A forklift's fork frame hangs on two level steel bars and slides along them by ±132 mm at 60 mm/s. Four hooks hold it, two over the upper bar and two under the lower one; design the replaceable liner between hook and bar.

Section, with the lip's front face and top as datum: the bar's lip is 16 mm thick and 16 high. The hook leaves a space from 22 mm behind the datum to 8 in front, and 8 above. It is 160 mm long, open below and backed by steel on the other three sides. A fillet weld fills its upper front corner, with legs of up to 5 mm. Overhead are two M5 threads, 55 mm either side of the centre, and a 5 mm grease hole at the centre, all over the lip's middle. The lower hooks are the same, turned over, but hang 1.5 mm lower, with their steel 9.5 mm off the lip instead of 8, so that the upper two carry the weight.

The worst-loaded liner takes 9 kN down and 16 kN across; the side load can come either way. It is greased at service, works indoors, and we need 400 a year.

Slow sliding under high pressure with occasional grease suits phosphor bronze, which also spares the steel lip. The liner is a saddle 160 mm long that fills the hook's space, with a slot 16.6 mm wide for the lip. That gives 0.6 mm of play.

Its sides reach 14 mm down, 2 short of the lip's root. The side load then gives 16,000 / 2,080 mm² = 7.7 MPa, and the weight about 4.6 MPa on top. The lower liners hang 1.5 mm off their lip and hold only 12.5 mm of it: there the same side load gives 16,000 / 1,860 mm² = 8.6 MPa, still light for greased bronze. The walls are 5.6 and 7.6 mm thick, which is enough because steel backs them. The saddle is 29.8 mm wide, 0.1 mm short of the hook's steel at its front and its back: at 30 mm it would have no room to slip into the welded space of 30. The hook's space must stay free of paint, which would take up most of that 0.2 mm, and be dressed after welding until a 29.9 mm gauge passes.

A 6 mm bevel on the upper front edge clears the weld. A 20 mm pocket in the middle is wider than the slot, so grease reaches all three sliding faces. The M5 heads are sunk 1.5 mm extra, to stay off the lip as the bronze wears. The shoe is sawn from bar; front and back, slot and pocket are milled.

CAD program (build123d, mm):

```python
"""Shift shoe. The hook's liner. Its bevel clears the weld, and its pocket leads grease to all three faces of the lip."""

from build123d import *

LIP = 16
SHOE_FRONT = 8
SHOE_L = 160
SHOE_T = 8
SHOE_BACK = 22
SHOE_FIT = 0.1  # off front and back, to slip into the hook's welded space
SHOE_DOWN = LIP - 2
SHOE_SCREWS, SHOE_SUNK, GREASE_POCKET, GREASE_HOLE = [(-55, -LIP / 2), (55, -LIP / 2)], 1.5, (20, 1.5), 5
SHOE_SLOT = LIP + 0.6
CLEAR = {3: 3.4, 4: 4.5, 5: 5.5, 6: 6.6, 8: 9, 10: 11, 12: 13.5, 16: 17.5, 20: 22}
UP = (Align.CENTER, Align.CENTER, Align.MIN)
CUT = Mode.SUBTRACT
FLIP = Rot(180, 0, 0)


def on(places, points, z=0, turn=Location()):
    """Points of each place's own sketch, at height z."""
    return [place * Pos(x, y, z) * turn for place in (places if isinstance(places, list) else [places]) for x, y in points]


def span(xs, ys, r=0, mode=Mode.ADD):
    with Locations((sum(xs) / 2, sum(ys) / 2)):
        size = abs(xs[1] - xs[0]), abs(ys[1] - ys[0])
        RectangleRounded(*size, r, mode=mode) if r else Rectangle(*size, mode=mode)


def rod(d, z0, z1, points=((0, 0),), mode=Mode.ADD):
    with Locations(*[(x, y, z0) for x, y in points]):
        Cylinder(d / 2, z1 - z0, align=UP, mode=mode)


def bore(d, z0, z1, points=((0, 0),)):
    rod(d, z0, z1, points, CUT)


def countersunk(d, places, depth, sunk=0):
    with Locations(*places):
        CounterSinkHole(CLEAR[d] / 2, 1.12 * d + sunk, depth, 90)


SHOE_SECTION = [(SHOE_FIT - SHOE_BACK, -SHOE_DOWN), (SHOE_FRONT - SHOE_FIT, -SHOE_DOWN), (SHOE_FRONT - SHOE_FIT, SHOE_T - 6), (SHOE_FRONT - SHOE_FIT - 6, SHOE_T), (SHOE_FIT - SHOE_BACK, SHOE_T)]

with BuildPart() as shoe:
    with BuildSketch(Plane.YZ):
        Polygon(*SHOE_SECTION, align=None)
        span(((-LIP - SHOE_SLOT) / 2, (SHOE_SLOT - LIP) / 2), (-LIP, 0), mode=CUT)
    extrude(amount=SHOE_L / 2, both=True)
    countersunk(5, on(Location(), SHOE_SCREWS, 0, FLIP), SHOE_T, SHOE_SUNK)
    bore(GREASE_POCKET[0], -SHOE_DOWN, GREASE_POCKET[1], [(0, -LIP / 2)])
    bore(GREASE_HOLE, 0, SHOE_T, [(0, -LIP / 2)])

result = shoe.part
```
